- Passes the force of two springs onto a plastic ball seat, in a lockable joint of a camera platform.
- Datum: the floor of the seat's recess, z away from the ball. The recess is 18.2 mm across and 1 mm deep, with an 11 mm hole in the middle.
- Outer spring: coil, 17 mm outside, 13.4 mm inside, 13.4 mm free, 15 N/mm. Its far end rests at z = 11.5, and it should press with 52 N.
- Inner springs: seven disc springs, 12.5 × 6.2 mm, 7 mm free in all. Locked, a pin's shoulder stands at z = 8.5 and should press them by 1.5 mm, for about 530 N after the plastic's give.
- The pin's 6 mm stem guides the discs and reaches to z = 0.7.
- Anything wider than 17.5 mm must stay below z = 3.8.
- A 4 mm hex key passes through the middle.
- Greased, indoors. 200 a year.

Two springs need two seats at different heights, and one stepped washer gives both. The coil must stand at 13.4 − 52/15 ≈ 10 mm, so its flange is 1.5 mm thick. The discs must stand at 7 − 1.5 = 5.5 mm, so their boss ends at z = 3. That height is held to ±0.05 mm, because it sets the locking force.

The flange is 18 mm across and drops into the recess. Inside its edge chamfer it spreads 580 N over the plastic between 11 and 17.4 mm: 580 / 143 = 4.1 MPa. The 13 mm boss centres the coil and supports the first disc's whole outer edge.

That edge would dent a soft plate, so I turn the piece from 42CrMo4 bar sold tempered to 30 HRC, which needs no heat treatment afterwards, and blacken it. The 6.2 mm hole takes the pin's stem and passes the key. Both enter from the boss end, where a 0.3 mm chamfer leads them in.

The part in CadQuery (millimetres):

```python
"""Thrust plate. Lies in the ball seat's recess. Its flange takes the coil spring, and its boss the disc springs."""

import cadquery as cq

EDGE, LEAD = 0.3, 0.5  # chamfers: the rim and the hole's boss end, the hole's ball end
THRUST_D, THRUST_T, THRUST_BOSS_D, THRUST_H = 18, 1.5, 13, 3
DISC_ID = 6.2


def turned(*points):
    """A solid of revolution about z through (radius, z) points."""
    return cq.Workplane("XZ").polyline(points).close().revolve(360, (0, 0), (0, 1))


r, boss, hole = THRUST_D / 2, THRUST_BOSS_D / 2, DISC_ID / 2
plate = turned((hole + LEAD, 0), (r - EDGE, 0), (r, EDGE), (r, THRUST_T), (boss, THRUST_T), (boss, THRUST_H),
               (hole + EDGE, THRUST_H), (hole, THRUST_H - EDGE), (hole, LEAD))

result = plate
```
